Each cabinet has two of these, 40,000 a year, as floors of open compartments that hold books and boxes up to 5 kg. Take the shelf's top face, the centreline and mid-depth (front negative) as datum. The case's walls stand at x ±138.3, but posts narrow it to ±124.4 from y ±183 to ±203. On the posts' inner faces are hooks 6 mm high and 10 mm long, centred 10 mm below the top face, with roots at y -187 and +197. They point forward and leave 1.2 mm beneath. Behind, on the plane y 203, a back panel brings ST3.5 screws at x ±112, 10 mm down. The front edge is in sight and in reach of hands, and should close the front flush with the posts at y -203.

A 5 kg load on a sheet about 276 mm wide calls for stiff edges more than thick metal. I use 0.8 mm DC01 with 20 mm flanges turned down all round, and the front edge has a further 10 mm return, so that hands meet a fold.

Between the posts the shelf fills the case to 0.5 mm from each wall. At the corners it narrows to four tabs that lie against the posts. Each tab has a slot open to the rear, 6.5 mm high. The shelf slides rearward until the slots' upper edges rest on the hooks, which carry about 15 N each. The side flanges stop 10.5 mm behind the front posts to allow that slide.

Two extruded collars in the rear flange take the back's screws, which keep the shelf from sliding off again. A die blanks it and wipes up sides, tabs and rear flange; front edge and return are bent on the brake.

CAD program (CadQuery, mm):

```python
"""Shelf. Lies upside down, with its front at +y."""

import cadquery as cq

WIDTH = 280
DEPTH = 410
PANEL_T = 0.6
STIFF_T = 0.8
BEND_R = 0.8
RELIEF_W, RELIEF_D = 1.5, 0.5  # a relief's width, and its reach past the bend
FIT = 0.5  # between two panels: room for the coat and the scatter of the bends
LIP = 10  # return under a front edge
COLLAR_D, COLLAR_H = 2.7, 0.9  # the extruded hole that a screw of the back threads
HOOK_W, HOOK_L, HOOK_SEAT = 6, 10, 2  # lanced hook; the sheet under it stops this far from its root
CASE_X = WIDTH / 2 - PANEL_T - FIT
CASE_Y = DEPTH / 2 - 2  # the posts' front and rear faces
WALL_X = CASE_X - PANEL_T
POST_W = 14.5
POST_D = 20
BAY_X, BAY_Y = CASE_X - POST_W, CASE_Y - POST_D  # half the room between the posts
EDGE_H = 20  # height of the flanges
SHELF_HOOK_Y, SHELF_SCREW_X = CASE_Y - 11, 112
HOOK_ROOTS = [s * SHELF_HOOK_Y + HOOK_L / 2 for s in (-1, 1)]


def corner(t):
    """How far a relief reaches from the outside of a bend."""
    return t + BEND_R + RELIEF_D


def u_section(half, height):
    return [(-half, height), (-half, 0), (half, 0), (half, height)]


SHELF_ALONG = u_section(CASE_Y, EDGE_H) + [(CASE_Y - LIP, EDGE_H)]
SHELF_FRONT_X = BAY_X - STIFF_T - FIT
SHELF_CORE_X = BAY_X - corner(STIFF_T)
SHELF_TAB_Y = CASE_Y - STIFF_T - BEND_R - RELIEF_W
SHELF_FLANGES = [  # half width, from, to
    (WALL_X - FIT, RELIEF_W - BAY_Y, BAY_Y - HOOK_L - FIT),  # sides, with room to slide between the posts
    (BAY_X, BAY_Y, SHELF_TAB_Y), (BAY_X, -SHELF_TAB_Y, -BAY_Y)]  # tabs on the front and rear posts
SHELF_SLOT = (HOOK_L, HOOK_W + FIT)  # open to the rear of each tab; its upper edge rests on the hook
SHELF_SLOTS = [(HOOK_SEAT - HOOK_L / 2 - root, (EDGE_H + FIT) / 2) for root in HOOK_ROOTS]


def rounded(section, p, r):
    """Draws on through the points, with an arc at each bend."""
    for a, b, c in zip(p, p[1:], p[2:]):
        start = b - (b - a).normalized() * r
        end = b + (c - b).normalized() * r
        section = section.lineTo(start.x, start.y).tangentArcPoint((end.x, end.y), relative=False)
    return section.lineTo(p[-1].x, p[-1].y)


def folded(section, t, points, r=BEND_R):
    """The outline of a section, with its bends rounded inside and outside.

    The points run along the outside; every bend is a square one to the left.
    """
    outer = [cq.Vector(*point) for point in points]
    ways = [(b - a).normalized() for a, b in zip(outer, outer[1:])]
    left = [cq.Vector(-way.y, way.x) * t for way in ways]
    shifts = [left[0]] + [m + n for m, n in zip(left, left[1:])] + [left[-1]]
    inner = [p + shift for p, shift in zip(outer, shifts)][::-1]
    section = rounded(section.moveTo(*points[0]), outer, r + t)
    section = section.lineTo(inner[0].x, inner[0].y)
    return rounded(section, inner, r).close()


shelf = folded(cq.Workplane("YZ"), STIFF_T, SHELF_ALONG).extrude(SHELF_FRONT_X, both=True)

# only the front edge keeps the full width
side_x = SHELF_CORE_X + POST_W / 2
shelf = shelf.cut(
    cq.Workplane("XY")
    .pushPoints([(s * side_x, SHELF_TAB_Y + RELIEF_W - DEPTH) for s in (-1, 1)])
    .box(POST_W, DEPTH, 2 * STIFF_T, centered=(True, False, False))
)
shelf = shelf.cut(
    cq.Workplane("XY")
    .pushPoints([(s * side_x, -CASE_Y) for s in (-1, 1)])
    .box(POST_W, LIP, EDGE_H, centered=(True, True, False))
)

for half, start, end in SHELF_FLANGES:
    flange = folded(cq.Workplane("XZ", origin=(0, end, 0)), STIFF_T, u_section(half, EDGE_H))
    shelf = shelf.union(flange.extrude(end - start))

shelf = shelf.cut(
    cq.Workplane("XY")
    .pushPoints([(s * BAY_X, y, z) for s in (-1, 1) for y, z in SHELF_SLOTS])
    .box(2 * STIFF_T, *SHELF_SLOT)
)

screws = [(s * SHELF_SCREW_X, EDGE_H / 2) for s in (-1, 1)]
collar_end = cq.Workplane("XZ", origin=(0, STIFF_T - CASE_Y + COLLAR_H, 0)).pushPoints(screws)
shelf = shelf.union(collar_end.circle((COLLAR_D + STIFF_T) / 2).extrude(COLLAR_H))
shelf = shelf.cut(collar_end.circle(COLLAR_D / 2).extrude(COLLAR_H + STIFF_T))

result = shelf
```
